- Keeps sand and grass out of a small drone's cooling-air inlet.
- Lies on the flat rear face of a grille. Datum: the middle of the grille's slots.
- The slots cover 31.8 mm across and 19.1 mm up: ten, each 2.1 mm wide.
- The flat face ends 22.6 mm to each side, 11 mm above and 21.5 mm below the datum.
- The air presses it lightly away from the grille, which has no catches or screw holes.
- Flight air only, no fan, so resistance must be low.
- Outdoors, dry, 0 to 40 °C.
- Needed: 500,000 a year.

With no fan behind it, the filter has to be thin and open, so I take 0.5 mm foam sheet. A woven mesh would need a frame or sealed edges; foam can be cut and bonded as it is.

The piece is 35 × 20.6 mm. That overlaps the field of slots by 1.6 mm at each side and 0.75 mm above and below, which is the land for the bond. The air pushes it off the grille, so this border has to hold it. Its top edge is 10.3 mm above the datum, inside the 11 mm of flat face.

A steel-rule die cuts it in one stroke. The corners have a 1 mm radius, so there is no sharp point to lift first.

The model, in build123d:

```python
"""Dust filter."""

import math
from build123d import *

SHELF = 21.1
GRILLE_PITCH = 3.3
GRILLE_SLOTS = 10


def slope(degrees):
    return math.tan(math.radians(degrees))


def fitted(corners):
    """Each corner's point, the ways to its neighbours, and its radius, made smaller where a side is too short for it."""
    points, count = [Vector(c[0], c[1]) for c in corners], len(corners)
    ways = [((points[k - 1] - p).normalized(), (points[(k + 1) % count] - p).normalized()) for k, p in enumerate(points)]
    tangents = [slope(u.get_angle(v) / 2) for u, v in ways]
    backs = [(c[2] if len(c) > 2 else 0) / t for c, t in zip(corners, tangents)]
    shares = [min(1, 0.94 * (points[(k + 1) % count] - points[k]).length / (backs[k] + backs[(k + 1) % count] + 1e-9)) for k in range(count)]
    return [(p, u, v, b * t * min(shares[k - 1], shares[k]), t) for k, (p, (u, v), b, t) in enumerate(zip(points, ways, backs, tangents))]


def outline(corners, place=Vector):
    """A closed wire of lines and arcs."""
    edges, ends, at = [], [], lambda p: place(p.X, p.Y)
    for p, u, v, radius, tangent in fitted(corners):
        a, b = p + u * (radius / tangent), p + v * (radius / tangent)
        ends.append((a, p + (u + v).normalized() * (radius * (math.hypot(1, 1 / tangent) - 1)) if radius else None, b))
    for k, (a, middle, b) in enumerate(ends):
        if middle is not None:
            edges.append(Edge.make_three_point_arc(at(a), at(middle), at(b)))
        edges.append(Edge.make_line(at(b), at(ends[(k + 1) % len(ends)][0])))
    return Wire(edges)


def oblong(a0, a1, b0, b1, radius=0):
    return [(a0, b0, radius), (a1, b0, radius), (a1, b1, radius), (a0, b1, radius)]


def centred(width, height, radius=0, a=0, b=0):
    return oblong(a - width / 2, a + width / 2, b - height / 2, b + height / 2, radius)


def sketch(corners, height=0, plane=Plane.XY):
    return Face(outline(corners, lambda a, b: plane.from_local_coords((a, b, height))))


FILTER = (GRILLE_PITCH * GRILLE_SLOTS + 2, SHELF - 0.5, 0.5)


def plain(width, length, height, radius=0.2):
    with BuildPart() as part:
        extrude(sketch(centred(width, length, radius)), height, dir=(0, 0, 1))
    return part.part


result = plain(*FILTER, 1)
```
